Please design the lower half of the drive housing for a table-top finger exerciser. It encloses mains parts but carries no drive load. We need 300 a year, and three sister machines will use it too.

x runs along the housing, y from its midplane, z up from the table. Four posts at x −90 and 75, y −51 and 19, have shoulders at z 146; their 14 mm spigots rise to a steel chassis at z 153. The upper shell is 176 mm wide and ends at x 132. Its seam climbs from z 176 at x −162 to z 218 at x −7, then runs level. Its screw bosses end at x −140, y ±58, z 196 and x 38, y ±68, z 240; 4.2 mm screws enter from below. A 46 mm neck leaves the −y side at x 82, z 218.

The rear wall takes a 47 x 28 mm inlet (y 34, z 178) with screws 58 mm apart, and a 12 mm socket (y 56, z 205). Gear-case screws at x 64 and 100, y −35 and 0, must be reachable from below. The motor's heat must get out.

Mains parts inside call for a flame-retardant plastic, and four machines sharing the tool justify moulding. I use ABS V0 with 3 mm walls and 1.5° of draft on the sides.

Bosses fill the 7 mm between post shoulders and chassis. Their 15 mm holes clear the spigots, so metal bears on metal and the plastic is only held in place.

The seam passes through the neck's centre, so each shell has half of a 47 mm hole and the lid lifts straight off. A lip 2 mm high, set 1.7 mm in from the outside, locates it. Four hollow towers rise to the lid's bosses, each with a 3 mm roof under which the screw head sits; a long key reaches it from below.

The rear wall leans 7°, but its openings run level, so one slide in the mould forms them all. Four 11 mm holes reach the gear-case screws, and fifteen slots of 18 x 3 mm vent the floor.

The model, in CadQuery:

```python
"""Lower shell."""

import math
import cadquery as cq

POST_X, POST_Y, POST_D = (-90, 75), (37, 107), 20
POSTS = [(x, y) for x in POST_X for y in POST_Y]
HOUSING_Y, HALF_W, FLOOR_Z = 88, 88, 146
AXIS_X, AXIS_Z = 82, 218
NOSE_X, NOSE_Z, KINK_X, REAR_X = -162, 176, -7, 132  # the seam: nose corner, bend, rear wall
NOSE_BOW = 24
CHIN = 21
FLOOR_R = 4.5
REAR_LEAN = 7
HEEL = 6
HEEL_Z = 161
SIDE_DRAFT = math.tan(math.radians(1.5))
CROWN_EDGE, PANEL_BEVEL = 76, 8
CROWN_ROWS = [(-195, 202, 48, 3.5, 6, 78, 19.5, 27),
              (-160, 214.5, 48, 3.5, 6, 78, 19.5, 27),
              (-120, 229, 49, 3.5, 6, 78.5, 19, 27),
              (-80, 243.5, 51, 3.5, 6, 79.5, 18, 27),
              (-40, 257, 54, 3.5, 6, 81.5, 16.5, 27),
              (-5, 268, 57, 3.5, 5, 83.5, 14.5, 26),
              (25, 277, 59, 3.5, 4.5, 84.5, 13.5, 26),
              (45, 282, 60, 3, 4, 84.5, 12.5, 25),
              (62, 284.5, 60, 0.5, 1.5, 84.5, 10, 24)]
SCOOP_X, SCOOP_Z, SCOOP_R, SCOOP_DEPTH, SCOOP_BEVEL = -68, 182, 16, 3, 8
WALL = 3
LIP_H = 2
LIP_IN = 1.7
NECK_HOLE, POST_HOLE, KEY_HOLE = 47, 15, 11
VENTS, VENT_L, VENT_W = [(-144, y) for y in range(-42, 43, 6)], 18, 3  # in the floor, for the buzzer and the motor's heat
TOWERS = [(x, side * y, z) for x, y, z in ((-140, 58, 196), (38, 68, 240)) for side in (-1, 1)]
TOWER_D = 13
TOWER_BORE = 9
TOWER_DRAFT = 1.5
INLET_Y, INLET_Z, INLET_W, INLET_H, INLET_SCREWS = 34, 178, 47, 28, 58  # IEC 60320 C14 module
JACK_Y, JACK_Z, JACK_D = 56, 205, 12  # GX12 socket for the hand controller
CHASSIS_Z = 153
CASE_SCREWS = [(x, z) for x in (-18, 18) for z in (-53, -88)]


def tan(degrees):
    return math.tan(math.radians(degrees))


def seam_z(x):
    return NOSE_Z + (AXIS_Z - NOSE_Z) * min(max((x - NOSE_X) / (KINK_X - NOSE_X), 0), 1)


def blended(half, plane, wall=0):
    """A closed outline from the corners (u, v, blend) of its right half, drawn in by wall, each corner blended."""
    points = half + [(-u, v, blend) for u, v, blend in half[::-1]]
    inner = []
    for a, b, c in zip(points[-1:] + points, points, points[1:] + points[:1]):
        n, m = (cq.Vector(p[1] - q[1], q[0] - p[0]).normalized() for p, q in ((a, b), (b, c)))
        inner.append(cq.Vector(*b[:2]) + (n + m) * (wall / (1 + n.dot(m))))
    corners = []
    for a, b, c, (_, _, blend) in zip(inner[-1:] + inner, inner, inner[1:] + inner[:1], points):
        start, end = (b + (p - b) * min(blend / (p - b).Length, 0.46) for p in (a, c))
        corners.append([plane.toWorldCoords(p) for p in (start, b, end)])
    edges = []
    for corner, following in zip(corners, corners[1:] + corners[:1]):
        edges.append(cq.Edge.makeBezier(corner))
        edges.append(cq.Edge.makeLine(corner[-1], following[0]))
    return cq.Wire.assembleEdges(edges)


def plan_at(z):
    return cq.Plane((0, 0, z), (0, 1, 0), (0, 0, -1))


def nose_bow(x):
    return [(HALF_W / 4, x - NOSE_BOW, 20), (HALF_W * 3 / 4, x - NOSE_BOW / 2, 20)]


def tub_outline(z, wall=0, on_seam=False):
    """The lower shell in plan at height z, or the seam itself."""
    nose = NOSE_X + CHIN * max(NOSE_Z - z, 0) / (NOSE_Z - FLOOR_Z) * (not on_seam)
    rear = REAR_X + ((z - AXIS_Z) * tan(REAR_LEAN) - HEEL * max(HEEL_Z - z, 0) / (HEEL_Z - FLOOR_Z)) * (not on_seam)
    side = [HALF_W + SIDE_DRAFT * (z - seam_z(x)) * (not on_seam) for x in (nose, KINK_X)]
    _, _, panel, _, edge, groove_y, groove, shoulder = CROWN_ROWS[-1]
    tail = [(side[1], rear - shoulder, 4), (side[1] - HALF_W + groove_y, rear - groove, 4), (side[1] - HALF_W + CROWN_EDGE, rear - edge, 5), (panel + PANEL_BEVEL, rear, 2)]
    return blended([*nose_bow(nose + wall / 5), (side[0], nose + wall / 5, 4), (side[1], KINK_X, 10), *tail], plan_at(z), wall)


def under_seam(lip):
    """All that lies under the seam, and the step that stands lip inside the skin."""
    def below(rise):
        corners = [(-300, 0), (300, 0), (300, AXIS_Z + rise), (KINK_X, AXIS_Z + rise), (NOSE_X, NOSE_Z + rise), (-300, NOSE_Z + rise)]
        return cq.Workplane("XZ").polyline(corners).close().extrude(200, both=True)

    step = cq.Solid.extrudeLinear(tub_outline(FLOOR_Z, lip, True), [], cq.Vector(0, 0, 100))
    return below(0).union(cq.Workplane(obj=step).intersect(below(LIP_H)))


def neck_hole():
    return cq.Solid.makeCylinder(NECK_HOLE / 2, 120, cq.Vector(AXIS_X, 10 - HALF_W, AXIS_Z), cq.Vector(0, -1, 0))


def scoop(wall):
    """The shallow hollow low on the near side."""
    outlines = []
    for depth, grow in ((SCOOP_DEPTH + wall, wall / 3), (wall - 2, wall / 3 + SCOOP_BEVEL)):
        plane = cq.Plane((0, depth - HALF_W, AXIS_Z), (1, 0, 0), (0, -1, -SIDE_DRAFT))
        outlines.append(
            cq.Workplane(plane)
            .center(SCOOP_X + 150, SCOOP_Z - AXIS_Z - 50)
            .rect(300 - 2 * SCOOP_R, 100 - 2 * SCOOP_R)
            .offset2D(SCOOP_R + grow)
            .val()
        )
    return cq.Workplane(obj=cq.Solid.makeLoft(outlines, True))


def tub(wall):
    """The lower shell's outside, or with wall the room in it."""
    outlines = [tub_outline(z, wall) for z in (FLOOR_Z + wall, HEEL_Z, NOSE_Z, AXIS_Z + 12 + wall)]
    body = cq.Workplane(obj=cq.Solid.makeLoft(outlines, True)).faces("<Z").edges().fillet(FLOOR_R - wall)
    near = scoop(wall)
    return body.cut(near).cut(near.mirror("XZ"))


def drafted(d, height, tip, draft=TOWER_DRAFT):
    """A pin or boss d across at its tip, and it widens over height, downward if that is negative."""
    return cq.Solid.makeCone(d / 2, d / 2 + abs(height) * tan(draft), abs(height), cq.Vector(*tip), cq.Vector(0, 0, height))


def tub_bosses():
    return [drafted(TOWER_D, FLOOR_Z + 1 - at[2], at) for at in TOWERS] + [drafted(POST_D, FLOOR_Z + 1 - CHASSIS_Z, (x, y - HOUSING_Y, CHASSIS_Z)) for x, y in POSTS]


def tub_holes():
    """The towers, which take a long L-key from under the housing; the holes that reach the gear case's screws; the holes for the posts."""
    holes = [drafted(TOWER_BORE, FLOOR_Z - z, (x, y, z - WALL)) for x, y, z in TOWERS]
    holes += [drafted(4.6, -WALL - 1, at) for at in TOWERS]
    holes += [drafted(KEY_HOLE, -WALL - 1, (AXIS_X + x, -z - HOUSING_Y, FLOOR_Z + WALL)) for x, z in CASE_SCREWS]
    return holes + [drafted(POST_HOLE, FLOOR_Z - 1 - CHASSIS_Z, (x, y - HOUSING_Y, CHASSIS_Z)) for x, y in POSTS]


def vents():
    return (
        cq.Workplane("XY", origin=(0, 0, FLOOR_Z + WALL))
        .pushPoints(VENTS)
        .slot2D(VENT_L, VENT_W)
        .extrude(-WALL - 1, taper=-TOWER_DRAFT)
    )


def rear_openings():
    """For the inlet, its screws and the socket; they run level through the leaning rear wall."""
    rise = WALL / 2 * math.sin(math.radians(REAR_LEAN))  # centred halfway through the wall
    inlet = cq.Workplane("YZ", origin=(REAR_X - 12, INLET_Y, INLET_Z + rise))
    jack = cq.Workplane("YZ", origin=(REAR_X - 12, JACK_Y, JACK_Z + rise))
    return [
        inlet.rect(INLET_W + 0.4, INLET_H + 0.6).extrude(60).edges("|X").fillet(2),
        inlet.pushPoints([(-INLET_SCREWS / 2, 0), (INLET_SCREWS / 2, 0)]).circle(1.8).extrude(60),
        jack.circle(JACK_D / 2 + 0.3).extrude(60),
    ]


part = tub(0).cut(tub(WALL)).intersect(under_seam(LIP_IN))
for boss in tub_bosses():
    part = part.union(boss)
for hole in [*tub_holes(), vents(), neck_hole(), *rear_openings()]:
    part = part.cut(hole)

result = part
```
